The top section of a cabinet lifts off for transport. A strip along the front and another along the rear hide the joint and guide the section as it comes down.

- The walls above and below are flame-retardant polypropylene, 1,980 mm wide, with their outer faces in line.
- The upper wall starts at the split. The lower one ends 8 mm below it.
- The strip stays on the upper wall when the section is lifted.
- When warm, the lower wall moves outward by up to 2.3 mm.
- Similar strips on the side walls meet it at the corners.
- On the front, a signal lamp begins 88 mm above the split and the loading opening 122 mm below it.
- No screws may show.
- Two a machine, 60 a year.

The strip has two halves with different jobs. The upper 38 mm is 8 mm thick and lies flat on the upper wall, where it is welded. The lower 37 mm hangs over the split as a lip and covers the 8 mm gap.

The lip's inner face is cut back by 3 mm at the split and 5.5 mm at its lower edge. The section can therefore come down up to 5.5 mm out of line, and the slope leads it in. At the lower wall's top edge 3.5 mm remain, which is more than the 2.3 mm that the wall moves when warm.

I use the walls' own polypropylene, as it welds to them and grows with them. The section is the same from end to end, so the strip is sawn from sheet and its step and slope are milled in straight passes. Its ends are mitred at 45°, from 1,980 mm long inside to 1,996 outside, and close the corners with the side strips.

The model, in FreeCAD:

```python
"""Long band.

x runs along the strip, y up, and z outward from the walls' outer face.
The origin is at mid-length and mid-height, 0.5 above the split; SPLIT_Z and BAND_Z are heights over the floor.
"""

import FreeCAD as App
import Part
from FreeCAD import Vector

WIDTH = 1980
SPLIT_Z = 2210
BAND_Z, BAND_H, BAND_T = 2173, 75, 8
BAND_PLAYS = (5.5, 3)  # over the lower skin, at the band's lower edge and at the split


def prism(points, direction):
    return Part.Face(Part.makePolygon(points + points[:1])).extrude(direction)


def band_section(play=BAND_PLAYS[0]):
    """Below the split its inner face flares, and leads the top section over the lower skin."""
    half, lap = BAND_H / 2, SPLIT_Z - BAND_Z - BAND_H / 2
    return [(half, 0), (half, BAND_T), (-half, BAND_T), (-half, play), (lap, BAND_PLAYS[1]), (lap, 0)]


def band(length):
    """A strip with mitred ends."""
    end = length / 2
    strip = prism([Vector(-end - BAND_T, y, z) for y, z in band_section()], Vector(length + 2 * BAND_T, 0, 0))
    outline = [(-end, 0), (end, 0), (end + BAND_H, BAND_H), (-end - BAND_H, BAND_H)]
    mitres = prism([Vector(x, BAND_H, z) for x, z in outline], Vector(0, -2 * BAND_H, 0))
    return strip.common(mitres)


# welded to the top section, it laps over the split
result = band(WIDTH)
Part.show(result)
```
